Background: the idler arm of a chain drive is clamped to an aluminium plate, at a distance from it. This part fills that distance and must stop the arm from turning.

- It stands on the plate over the end of an 8.2 mm wide slot. The arm's back face is 20 mm from the plate.
- One M8 bolt through arm, part and slot is tightened to 23 N m.
- The arm's head is steel, 22 mm across. The arm is painted black.
- The chain tries to turn the arm about the bolt with up to 14 N m, always the same way. It presses 40 mm from the plate with 180 N from the drive and 15 N of preload.
- The arm's angle is set by hand at any position and reset as the chain wears.
- Quantity: one.

Setting the arm at any angle rules out teeth or pegs, so friction has to hold it. The bolt gives about 23 N m / (0.2 x 8 mm) = 14.4 kN. I make the post as wide as the arm's head, 22 mm, which puts the friction at a mean radius of about 8 mm. With a friction coefficient of 0.2, one face then holds 14.4 kN x 0.2 x 8 mm = 23 N m, against 14 N m. The faces stay bare and dry, as paint or oil would cut that figure. So the back of the arm's head must be masked when the arm is painted, over the full 22 mm: at a coefficient of 0.12 the face would hold only 13.8 N m, and the arm could slip.

Aluminium bears the clamp. Over the slot's end about 250 mm² of the face still touches the plate, so the pressure is 58 MPa.

The post is a plain turned tube, 20 mm long with an 8.2 mm bore, parted off and faced to length. Both outer edges are broken by 0.3 mm only, to keep the contact wide.

The model, in OpenSCAD:

```openscad
/* Tensioner post. The bolt squeezes it between arm and plate; its faces are bare and dry. */

$fn = 96;

BOLT_HOLE = 8.2;
BREAK = 0.3;
ARM_HEAD = 22;
ARM_AT = 20;

module post() {
    rotate_extrude()
        polygon([
            [BOLT_HOLE / 2, 0],
            [ARM_HEAD / 2 - BREAK, 0],
            [ARM_HEAD / 2, BREAK],
            [ARM_HEAD / 2, ARM_AT - BREAK],
            [ARM_HEAD / 2 - BREAK, ARM_AT],
            [BOLT_HOLE / 2, ARM_AT]
        ]);
}

post();
```
